Two of these walls join a humanoid's pelvis to its shoulders. Coordinates (y, z): y backward from the shoulder axis, z up from the deck's underside.

- Shoulder socket at (0, 396): 105.9 mm spigot, six M4 on a 119 mm circle (first at 30°), 125 N m peak.
- M4 screws from outside into deck (−55, −6 and 43; 4), tray (0; 204 and 304) and chest plate (−74; 309 and 339).
- Pelvis plates on the front edge, y = −78, M4 at z 26, 44, 62, 80, 98; on the rear edge, y = 66, at 24 and 84.
- Beam on top, z = 484, M4 at y −19 and 37. Half of 69 kg hangs from it, by a lifting eye at y = 0.
- M3 for covers: (−63, 67), (−48, 175), (−54, 289), (54, 239), (60, 314), (55, 70), (36, 203).
- M5 for cable clips: (0, 65), (42, 65).
- One shape for both sides; 200 a year.

Nearly every neighbour meets this wall at a face or an edge, so a flat plate does the job. I mill it from 8 mm 6061. That thickness lets an M4 thread enter the edge with 2 mm of metal on each side.

The loads are modest. The shoulder's peak puts 125 / (0.0595 × 6) = 350 N on each socket screw, and hanging puts 338 × 37 / 56 = 223 N on the front one of the two top screws and 115 N on the rear one. Stiffness matters more, so the plate is opened into a truss: a low window above the deck, two triangles with a diagonal between them, and two tall windows under the shoulder. The clip, cover and tray holes lie in the bars that remain.

The shoulder's hole is 106 mm and leaves 13 mm of plate behind it. The holes in its face go straight through and the edge threads lie on the middle plane, so the same plate serves left and right.

The part in OpenSCAD (millimetres):

```openscad
// Side plate. About its own middle plane, so that it serves on both sides.
// z counts from the floor here: the deck's underside lies at 886.

$fn = 96;
eps = 0.01;

SHOULDER_Z = 1282;
CLEAR_4 = 4.5;  // ISO 273 medium
CLIP = 13;  // DIN 3016 P-clip: from the cable to the screw
MODULE_D = 100;
FRAME_T = 8;
FRAME_FRONT = -78;
FRAME_BACK = 66;
DECK_Z = 886;
BEAM_Z = 1370;
DECK_SCREWS = [for (y = [-55, -6, 43]) [y, DECK_Z + FRAME_T / 2]];
TRAY_SCREWS = [[0, 1090], [0, 1190]];
CHEST_SCREWS = [for (z = [1195, 1225]) [FRAME_FRONT + FRAME_T / 2, z]];
BEAM_SCREWS = [-19, 37];  // y
FRONT_SCREWS = [912 : 18 : 984];  // z
REAR_SCREWS = [910, 970];  // z
SOCKET_PCD = 119;
LOOM_CLIP_Z = 951;
LOOM_LANES = [[13, -1], [29, 1]];  // the legs' looms on the side plate: y, and on which side each clip's screw lies
SKIRT_POSTS = [[-63, 953], [-48, 1061]];
FLANK_SCREWS = [[-54, 1175]];  // y, z
BACK_SCREWS = [[54, 1125], [60, 1200]];
HATCH_SCREWS = [[55, 956], [36, 1089]];
SCREW_DEPTH = 11;  // of the tapped holes in the edges

windows = [
    [[-63, 901], [51, 901], [51, 945], [-63, 945]],
    [[-63, 957], [45, 957], [-63, 1067]],
    [[47, 973], [47, 1081], [-59, 1081]],
    [[-49, 1097], [-7, 1097], [-7, 1214], [-49, 1222]],
    [[7, 1097], [47, 1097], [47, 1222], [7, 1214]]
];

module rounded(r) {
    offset(r = r) offset(delta = -r) children();
}

module holes(points, d) {
    for (p = points) translate(p) circle(d = d);
}

// The deck's and the beam's corners stay sharp, the two between them are rounded.
module outline() {
    deck = [[FRAME_FRONT, DECK_Z], [FRAME_BACK, DECK_Z]];
    beam = [[45, BEAM_Z], [-32, BEAM_Z]];
    hull() {
        polygon(concat(deck, beam));
        rounded(20) polygon(concat(deck, [[FRAME_BACK, 1335]], beam, [[FRAME_FRONT, 1325]]));
    }
}

// y to the right, z up
module profile() {
    difference() {
        outline();
        for (w = windows) rounded(8) polygon(w);
        translate([0, SHOULDER_Z]) {
            circle(d = MODULE_D + 6, $fn = 240);
            for (k = [0 : 5]) rotate(30 + k * 60) translate([SOCKET_PCD / 2, 0]) circle(d = 4);
        }
        holes([for (lane = LOOM_LANES) [lane[0] + lane[1] * CLIP, LOOM_CLIP_Z]], 5);
        holes(concat(DECK_SCREWS, TRAY_SCREWS, CHEST_SCREWS), CLEAR_4);
        holes(concat(SKIRT_POSTS, FLANK_SCREWS, BACK_SCREWS, HATCH_SCREWS), 3);
    }
}

difference() {
    rotate([90, 0, 90]) linear_extrude(FRAME_T, center = true) profile();

    for (z = FRONT_SCREWS)
        translate([0, FRAME_FRONT - eps, z]) rotate([-90, 0, 0]) cylinder(d = 4, h = SCREW_DEPTH + eps);
    for (z = REAR_SCREWS)
        translate([0, FRAME_BACK - SCREW_DEPTH, z]) rotate([-90, 0, 0]) cylinder(d = 4, h = SCREW_DEPTH + eps);
    for (y = BEAM_SCREWS)
        translate([0, y, BEAM_Z - SCREW_DEPTH]) cylinder(d = 4, h = SCREW_DEPTH + eps);
}
```
